A jet-cutting head swings through 45 degrees on a cross pin. It stands in spray all day and must come out with hand tools when the holder is changed.

Distances run along the pin from the outer face of the first side plate:

- Side plates from 0 to 8 mm and from 74 to 82 mm, each with a 16 mm bore.
- Between them, the holder turns on two bronze bushes of 16 mm bore, 18 mm long, one next to each plate.
- Welded plates may stand up to 0.8 mm further apart.
- Worst load: up to 900 N at a plate, with the holder pressed against its stop.
- The pin goes in from the first plate's side and must not walk out either way.
- Slow swings, a few per board.
- Three a year.

Spray rules out plain steel in a joint that has to come apart, so the pin is stainless 304, turned from bar in the lathe.

The shank is 15.95 mm, which runs with 0.05 mm of play in the 16 mm bores. Each plate's force acts about 13 mm from the middle of its bush: 900 x 13 / (π x 16³ / 32) = 29 N/mm², far below the steel's yield of about 200. The bushes see 900 / (16 x 18) = 3 N/mm².

A head of 32 mm, 8 mm high with a broad chamfer, stops the pin on one side. On the other a spring clip sits in a groove 12 mm in diameter and 1.35 mm wide, which a screwdriver opens. The groove starts at 82.8 mm, so the clip still goes on when the plates are at their widest. A 1 mm chamfer leads the end through the bushes.

CAD program (build123d, mm):

```python
"""Tilt pin. z = 0 is the head's underside, on the first plate's outer face; the shank points down, so the brief's distances run toward -z."""

from math import hypot
from build123d import *

RUN = 0.05  # off the shaft, where it runs in a bush
WELD_PLAY = 0.8  # end play between welded lugs
PIVOT_D = 16
PIVOT_HEAD = 32
CHEEK_T = 8
CHEEK_Y = 33


def outline(points, plane=Plane.XY):
    """A face through points (u, v), or (u, v, r) where the corner is rounded."""
    face = Face(Wire.make_polygon([p[:2] for p in points]))
    for u, v, r in (p for p in points if len(p) == 3):
        face = face.fillet_2d(r, [min(face.vertices(), key=lambda c: hypot(c.X - u, c.Y - v))])
    return plane * (face if face.normal_at().Z > 0 else -face)


def turn(profile, mode=Mode.ADD):
    revolve(outline(profile, Plane.XZ), Axis.Z, mode=mode)


TILT_PIN = (PIVOT_D, PIVOT_HEAD, 8, 2 * (CHEEK_Y + CHEEK_T), 12, 1.35)  # shank, head, its height, grip, groove for DIN 6799, its width


def pin_profile(d, head, high, grip, groove, wide):
    r, z = (d - RUN) / 2, -grip - WELD_PLAY
    return [(0, high), (head / 2 - high / 2, high), (head / 2, high / 2), (head / 2, 0), (r, 0), (r, z), (groove / 2, z), (groove / 2, z - wide), (r, z - wide), (r, z - wide - 2), (r - 1, z - wide - 3), (0, z - wide - 3)]


with BuildPart() as p:
    turn(pin_profile(*TILT_PIN))

result = p.part
```
